This strip hangs a 1.7 kg sliding blade on the top edge of a fixed steel plate in a rebar bender, and slides 88 mm along that greased edge and back at every bend, among cement dust and scale. Measured from the blade's top left corner, seen from the bar's side, the plate's edge is 18 mm down and 20 mm deep; four M6 screws come through the blade at 12.5, 58.5, 104.5 and 150.5 mm, 8 mm down, and reach 12 mm past its back, while a return spring pulls to the left with 8 to 42 N on an anchor with 10 mm of M6 thread, 139 mm along and 9 mm down. If the bending disc overruns its home by 16°, a holder on it leaves only 158 mm free from the left end, within 16 mm of the blade's back; 800 strips are needed a year.

What matters here is a straight lower face that slides on the plate's edge, and threads for the blade and the spring. Bright key steel 18 mm square already has flat faces, so the strip is only sawn to length, milled to 16 mm on its back, drilled and tapped. It is C45, which wears more slowly than mild steel on the greased edge.

The 18 mm height fills the step between the plate's edge and the blade's top. The 16 mm thickness rests on most of the 20 mm edge, and gives the screws more thread than the 12 mm they reach.

The strip is 157 mm long. The holder that swings back when the disc overruns leaves 158 mm free, so a longer strip could be struck.

All five holes are tapped M6 right through. Four take the blade's screws, and the fifth, 139 mm along, takes the spring's anchor. The strip is tumbled and blackened.

The part in CadQuery (millimetres):

```python
"""Blade strip."""

import cadquery as cq

SLIDE_X, SLIDE_L, SLIDE_T = -375, 163, 16
STRIP_H = 18
STRIP_PITCH = 46
STRIP_SCREW_DOWN = 8
STRIP_L = SLIDE_L - 6  # the disc can overrun its home by 16 before the holder meets blade or strip
ANCHOR_X = -236


def strip_screws():
    return [SLIDE_L / 2 + STRIP_PITCH * (k - 1.5) for k in range(4)]


def strip_holes():
    """For its four screws and the spring's anchor."""
    return [(x, -STRIP_SCREW_DOWN) for x in strip_screws()] + [(ANCHOR_X - SLIDE_X, -STRIP_H / 2)]


result = (
    cq.Workplane("XY")
    .box(STRIP_L, STRIP_H, SLIDE_T, centered=False)
    .translate((0, -STRIP_H, -SLIDE_T))
    .faces(">Z")
    .workplane(origin=(0, 0, 0))
    .pushPoints(strip_holes())
    .hole(6)  # M6
)
```
